This panel closes a 2U unit and fixes it in an EIA-310 rack: 482.6 x 88.1 mm, with slots on 465.1 x 76.2 mm. Positions are from its centreline, x to the right seen from behind, and its bottom edge. Two handles are screwed on from behind with M3 at x = ±220.5, heights 4.15, 54.9 and 83.95, and each may be pulled with 150 N. The side walls fasten behind it at x = ±220.5, heights 18.55 and 69.55, a lid support at x = ±100, height 76, and an earth lead at x = 195, height 62. Three 8 mm lamps sit at x = 20, 60 and 100 and a snap-in switch with a 22 x 30 mm body at x = 165, all at height 44.05. A screwdriver must reach two trimmers behind it at x = 78.85 and 116.85, height 25.6. Yearly need: 300.

A flat 3 mm sheet of 5052 aluminium is enough. The worst bending comes when someone pulls a handle with the unit screwed into its rack. The lever from handle to slot is 12 mm. With both handles pulled, the same moment runs across the panel to its weakest section, 57.8 mm net at the switch opening, so the stress is at most 150 x 12 / (57.8 x 3² / 6) = 21 MPa.

The panel is punched in one go, has no bends, and is painted. Paint under the earth lead's terminal could leave the front unearthed. So for painting, the back is masked 12 mm across round the stud at x = 195, height 62, and that stud's hole is plugged; the terminal is then clamped to bare metal. Seven 3 mm holes take press-in studs for the side walls, lid support and earth lead, so no screw heads stand on the front.

The rack slots are 10.3 x 6.8 mm, which allows for sideways error in the rack. Lamp holes are 8.4 mm and the switch opening is 22.3 x 30.3 mm. Two 5 mm holes line up with the trimmer screws, for adjustment with the unit in place.

The model, in build123d:

```python
"""Front panel. Inner face on y = 0."""

from build123d import *

HANDS = (-1, 1)
M3_CLEAR = 3.4
M3_STUD = 3
HEIGHT = 88.1
MID = HEIGHT / 2
COVER_T = 1.2
SIDE_T = 2
FRONT_T = 3
RACK_WIDTH, RACK_HOLES, RACK_SLOT = 482.6, (465.1, 76.2), (10.3, 6.8)  # EIA-310, 2U
HANDLE_X = 220.5
HANDLE_BAR = 6.6
FINGER_R = 11.8
HANDLE_R = FINGER_R + HANDLE_BAR
HANDLE_WEB = 6
HANDLE_Z = (MID - 39.9, HEIGHT - HANDLE_R - FINGER_R - HANDLE_WEB / 2, MID + 39.9)
EAR_STUD_Z = (MID - 25.5, MID + 25.5)
EAR_STUDS = [(s * HANDLE_X, z) for s in HANDS for z in EAR_STUD_Z]
SWITCH = (165, MID)
SWITCH_BODY = (22, 30)
LAMP_X = (20, 60, 100)
LAMP_D = 8
PANEL_EARTH = (195, 62)  # keep paint out of this hole and off the back round it, 12 across
LEDGE_STUDS = [(s * 100, 76) for s in HANDS]
DECK_UNDER = COVER_T + SIDE_T
BOARD_T = 1.6
BOARD_POST = 12
BOARD_Z = DECK_UNDER + BOARD_POST


def corners(w, h, x=0, y=0):
    return [(x + i * w / 2, y + j * h / 2) for j in HANDS for i in HANDS]


CONTROL_AT = (50, 473)
TRIMMERS, TRIMMER_SCREW, TOOL_HOLE = [(68, 47), (30, 47)], (-1.15, 8.8), 5  # their screws face the front panel
TOOL_HOLES = [(CONTROL_AT[0] + x + TRIMMER_SCREW[0], BOARD_Z + BOARD_T + TRIMMER_SCREW[1]) for x, _ in TRIMMERS]
PANEL_STUDS = [*EAR_STUDS, PANEL_EARTH, *LEDGE_STUDS]

with BuildPart() as panel:
    with BuildSketch(Plane.XZ):
        with Locations((0, MID)):
            Rectangle(RACK_WIDTH, HEIGHT)
            with Locations(corners(*RACK_HOLES)):
                SlotOverall(*RACK_SLOT, mode=Mode.SUBTRACT)
        for places, d in (([(s * HANDLE_X, z) for s in HANDS for z in HANDLE_Z], M3_CLEAR), (PANEL_STUDS, M3_STUD),
                          ([(x, MID) for x in LAMP_X], LAMP_D + 0.4), (TOOL_HOLES, TOOL_HOLE)):
            with Locations(places):
                Circle(d / 2, mode=Mode.SUBTRACT)
        with Locations(SWITCH):
            Rectangle(SWITCH_BODY[0] + 0.3, SWITCH_BODY[1] + 0.3, mode=Mode.SUBTRACT)
    extrude(amount=-FRONT_T)

result = panel.part
```
